The end of a drive belt lies in a toothed aluminium clamp. This piece closes the clamp, so that the teeth can't ride out under pull.

From the middle of the gripped teeth, with x along the belt:
- The clamp is 52 wide. Its belt channel is 30.2 wide, between two flat cheeks that end at x = 24.
- The belt enters the clamp at x = -33. A boss rises at x = 32, higher than the cheeks.
- M5 threads, 11 deep, in the cheeks at x = -24, -8 and 8, 21 either side of the middle.
- The belt's back stands 0.24 above the cheeks.
- Eight teeth at 8 mm pitch share up to 2,700 N.

The belt is changed in the field with a hex key. A robot has six of these, which makes 900 a year.

The belt stands 0.24 mm proud of the cheeks, so a flat plate drawn down onto them squeezes it into the teeth. No step or rib is needed, and the piece becomes a plain laser-cut blank.

It runs from x = -33 to 31. That covers all eight teeth and stops 1 mm short of the boss. At 54 wide it overhangs the clamp by 1 mm on each side. The corners are rounded to 2, since hands work here.

I choose 3 mm S235 because the plate spans 42 mm between its two rows of screws, and steel bends a third as much as aluminium of that thickness. Six 5.5 holes match the M5 threads. A screw 12 long leaves 9 mm in the thread. The blank is tumbled to take off the burr and then blackened.

The part in FreeCAD (millimetres):

```python
"""Clamp cap."""

import FreeCAD as App
import Part
from FreeCAD import Vector

CLEAR = {3: 3.4, 4: 4.5, 5: 5.5, 6: 6.6, 8: 9, 10: 11, 12: 13.5}
CLAMP_L = 66
CLAMP_W = 52
GRIP_X = -CLAMP_L / 2
BOSS_X = (32, 49)
GRIP_HOLES = [(x, y) for x in (-24, -8, 8) for y in (-21, 21)]


def span(x0, x1, y0, y1, height, r):
    """A plate from z = 0 with its upright edges rounded."""
    plate = Part.makeBox(x1 - x0, y1 - y0, height, Vector(x0, y0, 0))
    upright = [e for e in plate.Edges if e.BoundBox.ZLength > height / 2]
    return plate.makeFillet(r, upright)


cap = span(GRIP_X, BOSS_X[0] - 1, -CLAMP_W / 2 - 1, CLAMP_W / 2 + 1, 3, 2)
cap = cap.cut([Part.makeCylinder(CLEAR[5] / 2, 5, Vector(x, y, -1)) for x, y in GRIP_HOLES])

result = cap
Part.show(result)
```
